Copper bars in the pole faces of an alternator's rotor damp its swings when the load changes. They work only if their ends are joined, across all four poles. This part does that at each end of the core.

Radii are from the shaft's axis.
- Sixteen 8 mm bars at radius 177, at 6.5 and 19.5 degrees to each side of every pole's middle. 
- The core's poles are 120 mm wide, with shoes 196 mm wide that reach radius 188. Coils fit closely round the poles between 102 and 152 mm.
- An 80 x 12 mm steel bar passes through each shoe, centred at 158 mm.
- The core rests against a shaft shoulder of 136 mm diameter, and must go on doing so.
- Midway between the poles, loose 20 x 15 mm bars lie in the core, centred at 110.5 mm. They mustn't slide out.
- 2,250 rpm at overspeed.
- 300 a year.

The current has to get from pole to pole, yet the coils leave little room between them. So the plate repeats the core's own cross-shaped outline, and the current crosses through its middle. It is laser cut from 3 mm ETP copper, which conducts well and takes silver brazing.

- **Bar holes:** sixteen of 8.2 mm. The 0.1 mm all round draws the solder in.
- **Windows:** 80.8 x 12.8 mm in each shoe, to pass the steel bars.
- **Bore:** 140 mm, which clears the shaft's shoulder by 2 mm all round. The shoulder reaches through the plate to the core, so soft copper isn't clamped between them.
- **No openings between the poles:** the plate is whole in front of the loose bars, and shuts them in.

The plate is flat and the same from both faces, so one piece serves both ends.

CAD program (build123d, mm):

```python
"""Damper plate."""

from math import cos, radians, sin, tan
from build123d import *

X = Vector(1, 0, 0)
Y = Vector(0, 1, 0)
ADD, CUT = Mode.ADD, Mode.SUBTRACT
CORE_X = 380
CORE_L = 400
STATOR_BORE = 380
AIR_GAP = 2
POLE_W = 120
SHOE_W = 196
COIL_AT = 102
SHOE_AT = 152
POLE_FACE_R = 172  # the air gap opens from 2 to 4.6 toward the shoe's tips, for a sine wave
DAMPER_D, DAMPER_T, DAMPER_R, DAMPER_STEP = 8, 3, 177, 13
SUPPORT = (80, 12)
SUPPORT_ROOM = 0.8
BALANCE_R = SHOE_AT + SUPPORT[1] / 2
BRACE_SEAT = 136
BRACE_IN = 146
HUB_END = 95
HUB_SEAT, FAN_SEAT, CORE_SEAT, EXCITER_SEAT, BEARING_SEAT = 100, 110, 120, 85, 70
FAN_SECTION = [(HUB_END, 248), (HUB_END + 10, 248), (HUB_END + 16, 84, 10), (HUB_END + 75, 80)]
EXCITER_X = 930
BEARING_X = 1115
SHAFT_STEPS = [(-10, HUB_SEAT + 0.08), (HUB_END, FAN_SEAT + 0.09), (FAN_SECTION[-1][0], 136), (CORE_X, CORE_SEAT + 0.09), (CORE_X + CORE_L + 10, 100),
               (EXCITER_X, EXCITER_SEAT + 0.08), (BEARING_X, BEARING_SEAT + 0.02)]  # from x on, diameter with its interference


def route(points, radii, closed=False):
    """A wire through points, with its corners rounded."""
    spots, corners, edges = [Vector(p) for p in points], [], []
    for k, (p, r) in enumerate(zip(spots, radii)):
        if r and (closed or 0 < k < len(spots) - 1):
            u, v = (spots[k - 1] - p).normalized(), (spots[(k + 1) % len(spots)] - p).normalized()
            setback = r / tan(radians(u.get_angle(v)) / 2)
            corners.append((p + u * setback, -u, p + v * setback))
        else:
            corners.append((p, None, p))
    for k, (start, heading, end) in enumerate(corners):
        following = corners[(k + 1) % len(corners)][0]
        if heading is not None:
            edges.append(Edge.make_tangent_arc(start, heading, end))
        if (closed or k < len(corners) - 1) and (following - end).length > 1e-6:
            edges.append(Edge.make_line(end, following))
    return Wire(edges)


def outline(corners):
    """A sketch with these corners; a third number rounds the corner."""
    if not isinstance(corners, list):
        return corners
    return Face(route([c[:2] for c in corners], [sum(c[2:]) for c in corners], closed=True))


def oblong(u0, u1, v0, v1, r=0):
    return [(u, v, r) if r else (u, v) for u, v in ((u0, v0), (u1, v0), (u1, v1), (u0, v1))]


def centred(wide, high, r=0, u=0, v=0):
    return oblong(u - wide / 2, u + wide / 2, v - high / 2, v + high / 2, r)


def disc(d, u=0, v=0):
    return Pos(u, v) * Face(Wire.make_circle(d / 2))


def polar(r, angle):
    return r * cos(radians(angle)), r * sin(radians(angle))


def around(sketch, count, start=0):
    return [Rot(0, 0, start + 360 * k / count) * outline(sketch) for k in range(count)]


def spaced(pitch, count, middle=0):
    return [middle + pitch * (k - (count - 1) / 2) for k in range(count)]


def pad(axis, start, end, *sketches, mode=ADD):
    """Extrudes sketches along an axis. They are drawn in (y, z), (x, z) or (x, y)."""
    plane = Plane(axis * start, x_dir=Y if axis == X else X, z_dir=-Y if axis == Y else axis)
    extrude([plane * outline(sketch) for sketch in sketches], end - start, dir=axis, mode=mode)


DAMPER_SPOTS = [polar(DAMPER_R, angle) for k in range(4) for angle in spaced(DAMPER_STEP, 4, 90 * k)]


def rotor_lamination(length, bore):
    crown = STATOR_BORE / 2 - AIR_GAP
    shoe = (outline(oblong(-SHOE_W / 2, SHOE_W / 2, SHOE_AT, STATOR_BORE)) & disc(2 * POLE_FACE_R, 0, crown - POLE_FACE_R)).face()
    pad(X, 0, length, centred(2 * COIL_AT, 2 * COIL_AT), *around(oblong(-POLE_W / 2, POLE_W / 2, 0, SHOE_AT), 4), *around(shoe, 4))
    pad(X, 0, length, disc(bore), *around(oblong(BRACE_SEAT, BRACE_IN, -10, 10), 4, 45), *[disc(DAMPER_D + 0.2, *spot) for spot in DAMPER_SPOTS], mode=CUT)
    pad(X, 0, length, *around(centred(SUPPORT[0] + SUPPORT_ROOM, SUPPORT[1] + SUPPORT_ROOM, v=BALANCE_R), 4), mode=CUT)


with BuildPart() as end:
    rotor_lamination(DAMPER_T, SHAFT_STEPS[2][1] + 4)

result = end.part
```
